- One half of a track roller that turns in oil and carries a tracked machine on its chain.
- Datum: roller axis and mid-plane, where the halves meet.
- The second half brings a centring spigot, 77.96 mm in diameter and 4 mm long. The joint must be oil-tight and permanent.
- Chain rail: 30.5 to 60.5 mm from the mid-plane. The roller must keep it from wandering outward.
- Bush: 50 mm seat, from 23 mm out to a shoulder 57 mm out, on a 40 mm axle.
- Floating face seal: 84 mm housing with a 10 degree ramp, running face 73 mm out.
- Oil: about 60 cm³ round the axle in this half, which also has the filling point for an M10 x 1 taper plug.
- A spring 150 mm across lies lengthwise above, its centre 132 mm over the axis.
- Load: 18.5 kN on the rail.
- 1,500 a year.

The rail rolls on it under load among grit, so I use 42CrMo4, forged, turned all over and hardened on the tread. At 1,500 a year a simple round die pays.

The tread has a 60 mm radius from 32 to 62.5 mm out. Beyond it a 72 mm radius flange stops the rail, with 2 mm of play. Near the middle the roller narrows to 46 mm radius. The spring's underside is only 57 mm above the axis there, so a full-width tread would hit it. At the tread's inner edge about 4 mm remains.

The oil chamber, 72 mm across, is wider than the bush seat. It can be turned because the roller is made in halves. A 78 mm socket, 4.5 mm deep, takes the spigot, which also backs the weld in the bevel above it. 42CrMo4 cracks beside a cold weld, so the halves are preheated to about 300 °C, cooled slowly after welding, and only then hardened on the tread. Both heats pull the bores, so the bush and seal seats are left with stock and finished last, in line with each other. The filler hole goes through the 10 mm wall of the waist, 12 mm from the joint.

The model, in FreeCAD:

```python
"""Roller half."""

import math
import FreeCAD as App
import Part
from FreeCAD import Vector

ROLLER_HUB = dict(axle=40, seat=50, flange=62, face=73)
OIL_CHAMBER_R, OIL_CHAMBER_S, BRONZE_FROM, BEARING_FLANGE_T = 36, 18, 23, 4  # 120 cm3 in a whole roller
FACE_SEAL_L = 10
SEAL_FLOAT = 2
SEAL_R, SEAL_RAMP, SEAL_LIP, SEAL_LIP_L, SEAL_LEAD, SEAL_GAP = 42, 10, 0.3, 1.6, 0.4, 2  # seat of a floating face seal: a ramp behind a retaining lip
SEAL_ROOM = FACE_SEAL_L + SEAL_FLOAT
OIL_PLUG_D = 10
ROLLER_R, ROLLER_FLANGE_R, ROLLER_WAIST_R = 60, 72, 46
TREAD_FROM, TREAD_TO, FLANGE_TO = 28, 62.5, ROLLER_HUB["face"] - SEAL_GAP / 2
ROLLER_TREAD_S = 32  # the waist leaves room for the recoil spring above it
REGISTER_D = 78
REGISTER_L = 4
WELD_ROOT_R = 40.5
WELD_S = 4
FILLER_S = 12


def half_section(outside, inside):
    """The section of a turned piece, between two profiles (radius, z) that both run up its axis."""
    points = [Vector(r, 0, z) for r, z in [*outside, *reversed(inside)]]
    return Part.Face(Part.makePolygon(points + points[:1]))


SEAL_DEEP = SEAL_ROOM - SEAL_GAP / 2


def ramp_r(depth):
    return SEAL_R - (depth - SEAL_LIP_L) * math.tan(math.radians(SEAL_RAMP))


def seal_seat(hub, way):
    """Lead-in, lip and ramp, from the seat's mouth; way is -1 here, as the seat runs from its mouth toward the mid-plane."""
    steps = [(SEAL_R - SEAL_LIP + SEAL_LEAD, 0), (SEAL_R - SEAL_LIP, SEAL_LEAD), (SEAL_R, SEAL_LIP_L), (ramp_r(SEAL_DEEP), SEAL_DEEP)]
    return [(r, hub["face"] + way * (SEAL_GAP / 2 + depth)) for r, depth in steps]


def thrust_s(hub):
    return hub["face"] - SEAL_ROOM


def shoulder_s(hub):
    return thrust_s(hub) - BEARING_FLANGE_T


def hub_inside(hub):
    """Oil chamber, bush seat and seal seat."""
    seat, shoulder = hub["seat"] / 2, shoulder_s(hub)
    return [(OIL_CHAMBER_R, OIL_CHAMBER_S), (seat, BRONZE_FROM), (seat, shoulder - 1), (seat + 1, shoulder), (ramp_r(SEAL_DEEP), shoulder), *reversed(seal_seat(hub, -1))]


ROLLER_OUTSIDE = [(WELD_ROOT_R, 0), (ROLLER_WAIST_R, WELD_S), (ROLLER_WAIST_R, TREAD_FROM - 8), (ROLLER_R, ROLLER_TREAD_S), (ROLLER_R, TREAD_TO), (ROLLER_FLANGE_R - 1, TREAD_TO + 2),
                  (ROLLER_FLANGE_R, TREAD_TO + 3), (ROLLER_FLANGE_R, FLANGE_TO - 1), (ROLLER_FLANGE_R - 1, FLANGE_TO)]
SOCKET_HALF = ROLLER_OUTSIDE, [(REGISTER_D / 2 + 0.6, 0), (REGISTER_D / 2, 0.6), (REGISTER_D / 2, REGISTER_L + 0.5), (OIL_CHAMBER_R, REGISTER_L + 0.5), *hub_inside(ROLLER_HUB)]

half = half_section(*SOCKET_HALF).revolve(Vector(0, 0, 0), Vector(0, 0, 1), 360)
half = half.cut(Part.makeCylinder(OIL_PLUG_D / 2, ROLLER_R, Vector(0, 0, FILLER_S), Vector(1, 0, 0)))

result = half
Part.show(result)
```
